- Floor of a robot's wrist: the gripper turns in it, and its motors stand over it.
- Datum: gripper axis and top face; x runs forward.
- The gripper's spindle runs in two flanged bearings, 12 × 21 × 5 mm, with flanges 23 mm across and 1.1 mm thick.
- The fork that carries the wrist stands on the top face from x = −41 to −34. It has M3 threads at (−37.5, ±15) and 3 mm dowels at (−37.5, ±8).
- Four 5 mm posts for the motor plate stand at (−28, ±17) and (16, ±17), with M2.5 screws that reach 7 mm below the top face.
- A cover, 66 × 48 mm outside, stands on the top face from x = −42 to 24.
- The gripper's body begins 19 mm below the top face.
- Load: 1.25 kg on the gripper axis. 100 a year.

Everything here is square to one face, so the part is milled from 6061 plate, 66 × 48 × 16 mm, to the cover's outline with 4 mm corners.

Thickness decides how steadily the gripper turns. At 16 mm the bearings' middles are 13 mm apart, and 3 mm remain to the gripper's body. Both bearings press into one through bore, 0.015 mm under size, so they are in line by themselves. A lead-in at each mouth starts them straight, and their flanges stop on the faces.

The fork holds the base from behind. The weight prises it about the fork's rear edge: 12.3 N × 41 mm / 3.5 mm is 144 N, or 72 N for each M3 screw. The screws pass through from below into the fork, and two blind dowel holes fix its position. The post threads are blind too.

The model, in CadQuery:

```python
"""Wrist base. The origin here is the wrist's pivot: the gripper axis stands at x = 58, and the top face lies at z = -56."""

import cadquery as cq

TOOL_X = 58
WRIST_Y = 24
WRIST_X = (16, 82)
WRIST_BASE = (-72, -56)
BACK_X = (17, 24)
WRIST_POSTS = [(x, y) for x in (30, 74) for y in (-17, 17)]
PITCH = {2: 0.4, 2.5: 0.45, 3: 0.5, 4: 0.7, 5: 0.8, 6: 1, 8: 1.25, 12: 1.75}
CLEAR = {2: 2.4, 2.5: 2.9, 3: 3.4, 4: 4.5, 5: 5.5, 6: 6.6}
LEAD_IN, PRESS, SIDES = 0.3, 0.015, (-1, 1)         # a ring that is pressed sits so much tight


def tap(body, points, m, depth):
    """Blind threads; the core hole runs on for three pitches."""
    return (
        body.pushPoints(points).hole(m, depth)
        .pushPoints(points).hole(round(m - PITCH[m], 2), depth + round(3 * PITCH[m], 1))
    )


FORK_SCREWS, FORK_DOWELS = ([(sum(BACK_X) / 2, s * y) for s in SIDES] for y in (15, 8))

low, top = WRIST_BASE
base = (
    cq.Workplane("XY", origin=(0, 0, low))
    .center(sum(WRIST_X) / 2, 0)
    .rect(WRIST_X[1] - WRIST_X[0], 2 * WRIST_Y)
    .extrude(top - low)
    .edges("|Z").fillet(4)
    .faces(">Z").workplane(origin=(0, 0, top))
    .pushPoints([(TOOL_X, 0)]).hole(21 - PRESS)                                               # flanged 6801
    .faces("<Z or >Z").edges(cq.selectors.RadiusNthSelector(-1)).chamfer(LEAD_IN)
    .pushPoints(FORK_SCREWS).hole(CLEAR[3])
    .pushPoints(FORK_DOWELS).cskHole(3, 3 + 2 * LEAD_IN, 90, 6)
)
base = tap(base, WRIST_POSTS, 2.5, 8.5)

result = base
```
